Design the side wall of an operator's console, 200 a year. Hands rest on it all day.

Origin is the middle of its rim; x points toward the machine, y along the console, z square to the rim. The rim leans 12°, lower on the operator's side. A control panel with round ends, 586 × 122 mm, lies just inside it. The wall's foot is level, 110 mm below the origin, and stands over a bench.

Two tubes from the machine enter on the +x side. They are 60 mm wide, centred at y = ±252, and their tops are 80 mm below the origin. Inside is a steel chassis 123 mm wide. The wall is fixed to it by M4 screws at y = ±55: at z = −48 on the operator's side, and at z = −28 and −75 on the other. A fan inside blows its air up past a lamp that lies level with the rim, in an opening of the panel, so the sides should be closed.

The panel's shape asks for a closed band with two straight sides and two half-round ends. I cut it flat by laser from 2.5 mm steel sheet, roll both ends to 64 mm outside radius and weld one seam in the middle of the back. The result is 592 × 128 mm outside and 123 mm wide inside, so it fits the chassis and leaves the panel about 0.4 mm all round.

The rim leans and the foot is level, so the blank is tapered: the wall is about 99 mm high in front and 126 mm at the back. Cutting this in the flat saves trimming after rolling.

Two notches in the back pass over the tubes. They start 1 mm short of each tube's inner side, end 1 mm above it, and run on round the end far enough to clear its outer side.

Six 4.5 mm holes take the screws. The long edges are rounded 0.3 mm on both sides before painting, because hands lie on them.

CAD program (build123d, mm):

```python
"""Console wall."""

from math import radians, tan
from build123d import *

X, Y, Z = Vector(1, 0, 0), Vector(0, 1, 0), Vector(0, 0, 1)
SIDES = (-1, 1)
CUT = Mode.SUBTRACT


def seat(point, way, across=None):
    """A place whose z points along way: out of the work, for a screw."""
    return Location(Plane(point, x_dir=across or (Y if abs(way.X) > 0.99 else X), z_dir=way))


def raised(places, height):
    return [place * Pos(0, 0, height) for place in places]


def both(half, middle=0):
    return (middle - half, middle + half)


CLEAR = {3: 3.4, 4: 4.5, 5: 5.5, 6: 6.6, 8: 9, 10: 11}
EDGE_BREAK, FINGER_GIRTH = 0.3, 30  # chamfer or round on the cut edges of panels, plates and castings; length round an opening that takes a finger
HEM_Z = 10
BASE_Z = (40, 48)
ARM_Y = 252
ARM_SECTION = (60, 30, 3)
CONSOLE_SIZE, CONSOLE_WALL, CONSOLE_LEAN = (128, 592), 2.5, 12
CONSOLE_IN = CONSOLE_SIZE[0] / 2 - CONSOLE_WALL
CONSOLE_STRAIGHT = (CONSOLE_SIZE[1] - CONSOLE_SIZE[0]) / 2
CHASSIS_EAR = 55, -28, 10  # y and z of the upper screws on the machine's side, and the chassis's metal round them
CONSOLE = Pos(-492, 0, 120) * Rot(0, -CONSOLE_LEAN, 0)  # on its rim
CONSOLE_SCREWS = [seat((s * CONSOLE_SIZE[0] / 2, y, z), X * s) for s, z in ((-1, -48), (1, -75), (1, CHASSIS_EAR[1])) for y in both(CHASSIS_EAR[0])]


def outline(points):
    """A sketch through corners (u, v), or (u, v, radius) where they are rounded."""
    if sum(a[0] * b[1] - b[0] * a[1] for a, b in zip(points, points[1:] + points[:1])) < 0:
        points = points[::-1]
    with BuildSketch() as sketch:
        Polygon(*[p[:2] for p in points], align=None)
        for u, v, radius in (p for p in points if len(p) == 3):
            fillet(sketch.vertices().sort_by_distance((u, v, 0))[0], radius)
    return sketch.sketch


def rectangle(us, vs, radius=0):
    return [(u, v, radius)[:3 if radius else 2] for u, v in ((us[0], vs[0]), (us[1], vs[0]), (us[1], vs[1]), (us[0], vs[1]))]


def prism(axis, points, span, mode=Mode.ADD, at=Location()):
    """An outline extruded over span along X (points are y, z), Y (x, z) or Z (x, y)."""
    plane, way = {"X": (Plane.YZ, X), "Y": (Plane.XZ, Y), "Z": (Plane.XY, Z)}[axis]
    face = at * Pos(way * span[0]) * Location(plane) * outline(points)
    run = (at * Pos(way * span[1])).position - (at * Pos(way * span[0])).position
    extrude(face, run.length, dir=run.normalized(), mode=mode)


def rod(d, span, places=(Location(),), mode=Mode.ADD):
    with Locations(*raised(places, sum(span) / 2)):
        Cylinder(d / 2, abs(span[1] - span[0]), mode=mode)


def bore(d, span, places=(Location(),)):
    rod(d, span, places, CUT)


def clear(places, thread, depth):
    bore(CLEAR[thread], (0, -depth), places)


def slot(places, length, width, span, mode=CUT):
    with BuildSketch() as sketch:
        SlotOverall(length, width)
    extrude([place * sketch.face() for place in raised(places, span[0])], span[1] - span[0], mode=mode)


def console_wall_blank():
    along = [Rot(0, 0, 90)]
    level = CONSOLE.inverse()
    with BuildPart() as notches:  # over the tubes
        for s in SIDES:
            near = s * (ARM_Y - ARM_SECTION[0] / 2 - 1)
            prism("Z", [(0, near), (90, near), (90, s * (CONSOLE_STRAIGHT + 90 * tan(radians(56)))), (0, s * CONSOLE_STRAIGHT)], (-150, 0))
        prism("Z", rectangle((-600, -350), both(400)), (BASE_Z[0] + 1, 200), CUT, at=level)
    with BuildPart() as part:
        slot(along, CONSOLE_SIZE[1], CONSOLE_SIZE[0], (-140, 0), Mode.ADD)
        slot(along, CONSOLE_SIZE[1] - 2 * CONSOLE_WALL, 2 * CONSOLE_IN, (-140, 0))
        prism("Z", rectangle((-600, -350), both(400)), (-60, HEM_Z), CUT, at=level)
        add(notches.part, mode=CUT)
        clear(CONSOLE_SCREWS, 4, CONSOLE_WALL)
    return part.part


blank = console_wall_blank()
wall = CONSOLE_WALL
how = fillet

with BuildPart() as part:
    add(blank)
    sides = part.faces().filter_by(lambda face: 2 * face.area > 1.1 * wall * sum(edge.length for edge in face.edges()))  # broader than the cut faces
    cut = {edge for face in part.faces() if face not in sides for edge in face.edges()}
    how([edge for face in sides for rim in face.wires() if rim.length > FINGER_GIRTH for edge in rim.edges() if edge in cut], EDGE_BREAK)

result = part.part
```
